- Catches the tip of a sliding bolt on the post beside a dog pen's door, and stops the door from opening outward or being lifted off.
- Datum: bolt axis where it crosses the post's centre line; x runs away from the door.
- The bolt is 6 mm thick. Shot, its tip is at x = 30.5; drawn, at x = −2.5, where it must be free.
- The post's face is 3.75 mm behind the axis and flat from x = −6 to 6. Attach here.
- The bolt needs 1 mm of room above and below for misfit and coating.
- A mesh wire lies on the post, its underside 36.5 mm above the axis.
- Load: 145 N outward from the bolt.
- Hands and paws pass it; it stands in rain.
- Make 60,000 a year.

Between the drawn bolt's tip and the edge of the post's flat there are only 8.5 mm. A single 4 mm wire fits there: with its axis at x = 2.5 it clears the tip by 3 mm and still lies wholly on the flat.

The wire is S355, formed on the CNC wire bender into one hump with 4 mm inside radius, which leaves the bolt 1 mm above and below. Three arcs run into one another, all of the same radius, so one bending tool makes them.

As a simply supported span of 22.6 mm, the hump sees 145 × 22.6 / 4 / 6.28 = 130 MPa, well under 355 MPa. At 56 mm long, the keeper has almost 17 mm of straight wire at each end for its welds and stays 8.5 mm below the mesh wire. The ends are chamfered 0.5 mm for hands and paws, and powder coated with the gate.

CAD program (OpenSCAD, mm):

```openscad
/*
Keeper. The origin is on the axis of its straight ends, level with the bolt's axis.

X runs towards the door, -Y away from the post and Z up; the brief's datum is at (2.5, -1.75, 0).
*/

$fn = 96;

WIRE_CHAMFER = 0.5; // on ends that a hand or paw meets
BOLT_D = 6;
LATCH_D = 4;
KEEPER_PLAY = 2; // under the hump
KEEPER_R = (BOLT_D + KEEPER_PLAY + LATCH_D) / 2;
KEEPER_L = 56;

slope = acos(LATCH_D / (2 * KEEPER_R));
rise = KEEPER_R * (1 - cos(slope));
run = KEEPER_R * sin(slope);

eps = 0.01; // overlap of straight ends and bends
eps_angle = 0.1; // overlap of bends

// An arc of wire in the YZ plane, about [y, z], with angles from +Y towards +Z.
module bend(centre, from, to) {
    translate([0, centre[0], centre[1]])
        rotate([90, 0, 90])
            rotate([0, 0, from])
                rotate_extrude(angle = to - from)
                    translate([KEEPER_R, 0])
                        circle(d = LATCH_D);
}

// The lower straight end, chamfered at its tip.
module straight_end() {
    length = KEEPER_L / 2 - 2 * run + eps;
    translate([0, 0, -KEEPER_L / 2])
        hull() {
            cylinder(h = length, r = LATCH_D / 2 - WIRE_CHAMFER);
            translate([0, 0, WIRE_CHAMFER])
                cylinder(h = length - WIRE_CHAMFER, d = LATCH_D);
        }
}

// A bridge over the bolt: three arcs that run into one another, between straight ends.
module keeper() {
    union() {
        for (side = [0, 1])
            mirror([0, 0, side]) {
                straight_end();
                bend([-KEEPER_R, -2 * run], 0, slope);
            }
        bend([KEEPER_R - 2 * rise, 0], 180 - slope - eps_angle, 180 + slope + eps_angle);
    }
}

keeper();
```
